- Purpose: lead a screen's cable, 5.8 mm thick, down through a cabinet's deck and the steel tube beneath it. The screen's arm moves, so the cable is tugged and rubbed at the top.
- Datum: the deck's upper face, on the hole's axis.
- Deck: 7 mm thick, with a hole of 20.4 mm.
- Tube: directly under the deck, 40 mm high, with walls of 3 mm. Both walls have a reamed hole of 20 mm on the same axis.
- The cable must not stray into the hollow tube, or touch a metal edge.
- It must stay in place by itself and go in from above.
- Indoors, near room temperature; 20 a year.

Two thin steel walls with a hollow between them would cut the cable or lose it, so one sleeve bridges everything. From the deck's face to the tube's underside is 47 mm. The sleeve is 51 mm long under its head, and so stands 4 mm clear of the lower edge.

I turn it from acetal rod: it is smooth against a moving cable, and springy enough for a press fit. The shank is 20.1 mm, 0.1 mm over the reamed holes, yet it passes the deck's 20.4 mm freely. A chamfer at the lower end starts it in the holes.

A head of 24 mm, 2 mm thick, stops it on the deck and covers the hole's edge. The 16 mm bore leaves the cable loose, with a wall of 2 mm. At the top the bore flares to 19 mm, where the cable bends towards the arm.

The model, in OpenSCAD:

```openscad
// Rail liner. z = 0 is the deck's upper face, and z points down into the hole.

$fn = 96;

TUBE = 40;
PLATE_T = 6;
SKIN_T = 1;
GROMMET_HOLE = 16;

shank = GROMMET_HOLE + 4.1;
length = TUBE + PLATE_T + SKIN_T + 4;

// Revolves corners (diameter, height) about the z axis.
module turned(corners) {
    rotate_extrude()
        polygon([for (c = corners) [c[0] / 2, c[1]]]);
}

turned([
    [GROMMET_HOLE, 0],
    [GROMMET_HOLE + 3, -2],
    [24, -2],
    [24, 0],
    [shank, 0],
    [shank, length - 1],
    [shank - 1, length],
    [GROMMET_HOLE, length]
]);
```
